This part carries the tilting head of a scale indicator on a bench, wall or column. We need 3,000 a year.

Take the mounting surface and the middle of the width as datum. Four M5 screws hold the part down, 100 mm apart across the width and 50 mm apart in depth. The head is 230 mm wide and weighs 2.5 kg. It turns on two M8 knob studs on one axis, no more than 95 mm above the surface. Parts of the head that pass over the mounting reach 80 mm from that axis.

A rubber washer, 38 mm across and 4 mm thick, is glued to each side of the head. With the knobs loose, each must still be pressed with at least 16 N so that the head stays put; friction is about 0.6 at 13 mm radius. Tightened, each knob pulls with up to 600 N. The studs are 16 mm long and need 10 mm inside the head. Splashes and daily detergent.

One U of 304 stainless does the job: laser cut, two bends, polished, no coating to chip.

The arms are 236 mm apart inside, which leaves 3 mm a side for a 4 mm washer. Each arm is therefore sprung out by 1 mm. In 2 mm sheet that gives an estimated 24 N or more. Stiffness follows thickness cubed, so 1.5 mm sheet would give only 10 N, below the 16 N asked. The 24 N counts on a surface under the whole 240 mm width. With nothing under the base beyond its screws, its ends bend too and only about 12 N is left, too little to hold the head with the knobs loose. A column therefore needs a stiff plate, 240 mm wide, under the bracket. Arm and washer together take up to 6 mm of the stud and leave at least 10 mm for the thread.

The axis is 84 mm up. The base's top face is then 82 mm away, 2 mm clear of the head's 80 mm sweep. The screws' heads stand higher than that, but 25 mm to the side of the axis: up to 4 mm high and 10 mm across, they clear the sweep by 0.5 mm. Use pan heads; M5 cap heads, 5 mm high, would touch.

Each arm narrows from 62 mm at the base to a 22 mm radius round the pivot, so it covers the whole washer. The 8.5 mm pivot holes let the arms slide along the studs as the knobs tighten. The 62 mm base leaves 6 mm from each screw's centre to the edge.

CAD program (CadQuery, mm):

```python
"""Bracket."""

from math import acos, atan2, cos, hypot, sin
import cadquery as cq

WIDTH = 230
PIVOT_HEIGHT = 84
BRACKET_SHEET, BRACKET_BEND, BASE_DEPTH, ARM_RADIUS, ARM_GAP = 2, 2, 62, 22, 3
BRACKET_WIDTH = WIDTH + 2 * (ARM_GAP + BRACKET_SHEET)
BASE_HOLE, BASE_PITCH = 5.5, (100, 50)  # for M5 screws
PIVOT_HOLE = 8.5


def channel(span, sheet, bend):
    """The section of a U bent from sheet, its back on y = 0."""
    root = bend + sheet
    x = span / 2
    return (
        cq.Workplane("XZ")
        .moveTo(-x + root, 0)
        .lineTo(x - root, 0)
        .radiusArc((x, root), -root)
        .lineTo(x - sheet, root)
        .radiusArc((x - root, sheet), bend)
        .lineTo(-x + root, sheet)
        .radiusArc((-x + sheet, root), bend)
        .lineTo(-x, root)
        .radiusArc((-x + root, 0), -root)
        .close()
    )


def arm_outline():
    """An arm from the end of its bend upward, the floor at y = 0."""
    root = BRACKET_BEND + BRACKET_SHEET
    rise = PIVOT_HEIGHT - root
    touch = acos(ARM_RADIUS / hypot(BASE_DEPTH / 2, rise)) - atan2(rise, BASE_DEPTH / 2)
    x, y = ARM_RADIUS * cos(touch), PIVOT_HEIGHT + ARM_RADIUS * sin(touch)
    return (
        cq.Workplane("YZ", origin=(-BRACKET_WIDTH / 2, 0, 0))
        .moveTo(-x, y)
        .lineTo(-BASE_DEPTH / 2, root)
        .lineTo(BASE_DEPTH / 2, root)
        .lineTo(x, y)
        .threePointArc((0, PIVOT_HEIGHT + ARM_RADIUS), (-x, y))
        .close()
        .moveTo(0, PIVOT_HEIGHT)
        .circle(PIVOT_HOLE / 2)
    )


base = channel(BRACKET_WIDTH, BRACKET_SHEET, BRACKET_BEND).extrude(BASE_DEPTH / 2, both=True)
arm = arm_outline().extrude(BRACKET_SHEET)

bracket = (
    base.union(arm)
    .union(arm.mirror("YZ"))
    .faces("<Z")
    .workplane(origin=(0, 0, 0))
    .rarray(*BASE_PITCH, 2, 2)
    .hole(BASE_HOLE)
)

result = bracket
```
